This piece is the fixed half of a toy vise. It fills a step in the bench front, so that work lies flat against one face.

Measure from the vise screw's axis, X sideways and Y up.
- The top's underside is at Y = 16, and its front edge stands 11 mm proud of the apron behind. Finish flush with that edge; the piece stays fixed to the apron, which reaches down to Y = -39.
- The moving jaw covers X = ±60 and Y = -29 to 29.
- Two guide rods, 9.9 mm, slide through at (±46, -20) and must not bind when damp.
- A 23 mm collar turns on the screw. It stands 8.5 mm behind the moving jaw's face and must disappear when the vise shuts.
- An end panel stands at X = 67.

Clamping force reaches 320 N. Indoor use by children; 20,000 a year.

The step is 11 mm deep, so the piece is an 11 mm beech board with the grain along X, sawn 112 long and 46 high. It runs from the top's underside to Y = -30, just below the moving jaw, so work is backed over the jaw's full height.

A 24 mm hole lets the collar in with 0.5 mm all round. It goes right through, which leaves 2.5 mm between the collar and the apron when the vise is shut.

The rod holes are 10.3 mm: 0.4 of play, enough for damp beech to slide. They add 11 mm of guide to whatever the apron gives. The length and height leave 4.85 mm of wood between each rod hole and both the end and the lower edge.

Work in line with the screw only presses the board against the apron. With work at the jaw's end the rods also push sideways in their holes, and the wide glue face carries that. Holes are drilled in a jig, long edges are rounded 1.5 mm, and varnish is kept off the glue faces.

CAD program (CadQuery, mm):

```python
"""Fixed jaw. Fills the step between the top's edge and the apron: the work lies flat on it, and the rods run in it."""

import cadquery as cq

DEPTH = 150
BOARD_T = 13
BOARD_EDGE = 1.5
APRON_Y = 57.5
JAW_H = 58
OVERHANG = DEPTH / 2 - APRON_Y - BOARD_T / 2
GUIDE_GAP = 0.3
FIXED_L, FIXED_H = 112, 46  # fixed jaw, flush with the top's edge
KEEPER_ROOM = 24
ROD_D = 10
RODS = [(side * 46, -20) for side in (-1, 1)]  # from the spindle
FIXED_Y = JAW_H / 2 - BOARD_T - FIXED_H / 2  # its middle, from the spindle

jaw = (
    cq.Workplane("XY")
    .box(FIXED_L, FIXED_H, OVERHANG)
    .edges("|X")
    .fillet(BOARD_EDGE)
    .translate((0, FIXED_Y, 0))
    .faces(">Z")
    .workplane(origin=(0, 0, 0))
    .hole(KEEPER_ROOM)
    .pushPoints(RODS)
    .hole(ROD_D + GUIDE_GAP)
)

result = jaw
```
